Inside each battery pod a row of cells faces a painted aluminium cover. If the cover is dented or dropped on during service, it must not bridge the terminals. Design the insulation that stays on the cover's inner face.

Datum is the middle of the row, at the cover's lower edge. Terminal screws lie in two lines, 30.5 and 112.5 mm up, out to 427 mm either side; their heads are 14 mm across. Copper links 20 mm wide join them, and cable lugs reach out to 463 mm. The nearest of these, a cable lug, is 15 mm from the cover.

The cover is flat from the lower edge up to 176 mm. A seal takes its lowest 21 mm, and end seals begin 520 mm out. The battery floats at up to 110 V in all. Two pods a vehicle, so six a year.

Nothing loads this piece until the cover is pushed in, so it only has to insulate and stay put. A 1 mm PET sheet does that: it is tough, takes up little of the 15 mm gap and is cut flat by laser. It is glued to the cover, so it can't be left out when the pod is closed.

It measures 960 × 140 mm. The length passes the cable lugs by 17 mm at each end and keeps 40 mm away from the end seals. It sits from 22 to 162 mm up, just above the lower seal, and covers every screw head.

The lower links reach 1.5 mm below its edge, because the seal allows no more. The corners are rounded to 5 mm so that they don't start to peel. The glue's hold in heat and damp is still to be tested.

The sheet guards a cover that is in its place, but not a loose one that is dropped on the terminals. The cover's lowest 22 mm and its edges have only paint, so if it lands askew or edge first it can still bridge them. So the designer of the cell links is asked for clip-on insulating caps, 1 mm thick, over the top and sides of every link, cable lug and screw head, and of the pack fuse's tags. They stay on while the cover is off, and no pod may go into service without them. The sheet leaves 14 mm free over the lugs, and so 13 mm over their caps.

The model, in CadQuery:

```python
"""Terminal guard. Insulates the cover over the cells' terminals.
The origin is the middle of the glued face, 92 mm above the brief's datum; y runs up, and z from the cover toward the cells."""

import cadquery as cq

TERMINAL_GUARD = (960, 140, 1)

guard = (
    cq.Workplane("XY")
    .box(*TERMINAL_GUARD, centered=(True, True, False))
    .edges("|Z")
    .fillet(5)
)

result = guard
```
